Behind the plastic fascia of a laboratory centrifuge, a panel ties the cabinet's sides together and holds the fascia. In mm: x rearward, y left of the rotor axis, z above the bench.

- The steel cabinet sides have inner faces at y ±265.5 and front edges at x -271. The deck's underside is at z 271.
- The floor's top is at z 24. M4 screws come up through it at x -261, y ±110 and ±200.
- The fascia has three headed studs at y 0 and ±248: neck 5.5, head 8.5, 2.65 clear under the head. They enter at z 247 and slide up to z 255.
- With the fascia off, the lid lock's pivots must be reachable at y ±184, z 167 to 215.
- An emergency key passes at y -18, z 53, and a keypad cable at y -150, z 170.
- Yearly need: 1,000.

The panel has to join two cabinet sides and a floor, yet leave most of its area open to the lock. It is laser-cut from 2 mm DC01, which spot-welds to the cabinet. Three flanges, 17 mm deep, are folded back: two lie against the sides for welding, and the lower one stands on the floor. The top edge stays plain, 0.5 mm below the deck. Notches at the corners keep the folds apart.

The fascia's studs go into keyholes. A 10 mm entry passes the 8.5 mm head, and the 6.5 mm slot above it leaves 1 mm of steel behind the head on each side. The sheet with its paint is about 2.2 mm thick, so it slides freely in the 2.65 mm under the head.

Two windows, 160 x 118 mm and 280 x 192 mm, give access to the lock and pass the key and the cable. A 20 mm strip between them still ties top to bottom. The lower flange has four holes for clinch nuts, since 2 mm of sheet holds under three turns of an M4 thread.

The part in CadQuery (millimetres):

```python
"""Front panel. Spot-welded between the sides. The fascia's studs slide up into its keyholes, and the lock is reached through its windows"""

import cadquery as cq

FRONT = -271
HALF = 267.5
FLOOR = 20
DECK = 273
SHEET = 2
PLATE = 4
BASE = FLOOR + PLATE
CLINCH = {4: 5.4, 6: 8.7}  # holes for self-clinching nuts
PANEL_SCREWS, TONGUE_SCREWS = ([(FRONT + 10, side * y) for side in (-1, 1)] for y in (110, 200))
FRONT_WINDOWS = [((-150, 179), (160, 118)), ((90, 138), (280, 192))]
FASCIA_STUDS, KEYHOLE = [(y, 255) for y in (-248, 0, 248)], 8

half, lip, top = HALF - SHEET, 17, DECK - SHEET - 0.5
panel = (
    cq.Workplane("XY", origin=(FRONT + lip / 2, 0, BASE))
    .box(lip, 2 * half, top - BASE, centered=(True, True, False))
    .faces("<X")
    .edges("not >Z")
    .fillet(2 * SHEET)
    .faces(">X or >Z")
    .shell(-SHEET)
)

face = cq.Workplane("YZ", origin=(FRONT, 0, 0))
corners = [(y, z) for y in (-half, half) for z in (BASE, top)]
panel = panel.cut(face.pushPoints(corners).rect(5 * SHEET, 5 * SHEET).extrude(2 * lip, both=True))

screws = (
    cq.Workplane("XY", origin=(0, 0, BASE))
    .pushPoints(PANEL_SCREWS + TONGUE_SCREWS)
    .circle(CLINCH[4] / 2)
    .extrude(SHEET)
)
panel = panel.cut(screws)

for (y, z), size in FRONT_WINDOWS:
    window = (
        cq.Workplane("YZ", origin=(FRONT, y, z))
        .rect(*size)
        .extrude(SHEET)
        .edges("|X")
        .fillet(10)
    )
    panel = panel.cut(window)

heads = face.pushPoints([(y, z - KEYHOLE) for y, z in FASCIA_STUDS]).circle(5).extrude(SHEET)
slots = (
    face.pushPoints([(y, z - KEYHOLE / 2) for y, z in FASCIA_STUDS])
    .slot2D(KEYHOLE + 1 + 6.5, 6.5, 90)
    .extrude(SHEET)
)
panel = panel.cut(heads).cut(slots)

result = panel
```
